Folding propeller blade for a small camera drone; two make a rotor that turns clockwise seen from above.

- It turns on a 2.6 mm pin, 6.2 mm from the rotor's axis, in a gap 2.0 mm high.
- The rotor is 160 mm across.
- Two blades together lift 0.55 N in hover at about 6,200 rpm, and 1.4 N at 10,000 rpm.
- Spin alone throws the blade out. By hand it swings back beside its neighbour for stowing.
- The hub leaves 0.6 mm round an eye of up to 6.6 mm.
- It will hit grass and twigs, and should give before it breaks.
- Yearly need: 240,000.

Plain PA6 bends and recovers when the blade hits a twig, and injection moulding gives the twisted shape in one shot.

The eye is 6.6 mm across and 1.8 mm thick, with a 2.8 mm bore, so it swings freely on its pin. At full speed the blade, about 0.78 g, pulls with roughly 34 N. The eye's two sides have 2 × 1.9 × 1.8 = 6.8 mm², so they carry 5 MPa.

Outer parts of the blade move faster and need less angle: the pitch falls from 18° at 23 mm from the pin to 8° at the tip, which is 73.8 mm out. The chord is widest, 15 mm, at 35 mm. Thickness falls from 1.6 mm at the root to 0.8 mm outside, where the pull is smaller. The edges keep at least 0.6 mm, so that the mould fills. The blade also rises by 1° toward its tip, as it does under thrust.

The part in CadQuery (millimetres):

```python
"""Blade CW."""

import math
import cadquery as cq

PLAY = 0.1  # between mouldings that nest
ROTOR_R = 80
PIN_R = 6.2
PIN_D = 2.6
EYE_D = 6.6
EYE_T = 1.8
CONE = 1  # degrees that the blades rise, as they do under thrust
BLADE = [  # from the pin: distance, leading edge, trailing edge, pitch, thickness, edge land
    (2, 2.2, -2.2, 0, 1.6, 1.2), (5.5, 2.4, -2.4, 0, 1.55, 1.1), (9.5, 3, -3.5, 4, 1.4, 0.9), (15, 4.7, -6.4, 16, 1.15, 0.7), (23, 6, -8.8, 18, 1, 0.6),
    (35, 6, -9, 14.5, 0.9, 0.6), (50, 5, -7.4, 11, 0.85, 0.6), (63, 3.5, -5.4, 9, 0.8, 0.6), (70, 1.9, -4.1, 8, 0.8, 0.6), (ROTOR_R - PIN_R, -0.4, -2.8, 8, 0.8, 0.65),
]


def blade_height(row, y):
    """The middle of the blade's thickness at y: cone, pitch and 4% of camber."""
    x, lead, trail, pitch, *_ = row
    return max(x - BLADE[1][0], 0) * math.tan(math.radians(CONE)) + y * math.tan(math.radians(pitch)) + min(pitch / 8, 1) * 0.16 * (lead - y) * (y - trail) / (lead - trail)


def make_blade(clockwise):
    sections = []
    for row in BLADE:
        x, lead, trail, pitch, thick, land = row
        top, bottom = ([(y, blade_height(row, y) + side * t / 2) for y, t in ((lead, land), ((lead + trail) / 2, thick), (trail, land))] for side in (1, -1))
        section = (
            cq.Workplane("YZ", origin=(x, 0, 0))
            .spline(top)
            .lineTo(*bottom[2])
            .spline([bottom[1], bottom[0]], includeCurrent=True)
            .close()
        )
        sections.append(section.val())
    blade = (
        cq.Workplane("XY")
        .cylinder(EYE_T, EYE_D / 2)
        .union(cq.Workplane(obj=cq.Solid.makeLoft(sections)))
        .cut(cq.Workplane("XY").cylinder(EYE_T, PIN_D / 2 + PLAY))
    )
    return blade.mirror("XZ") if clockwise else blade


result = make_blade(True)
```
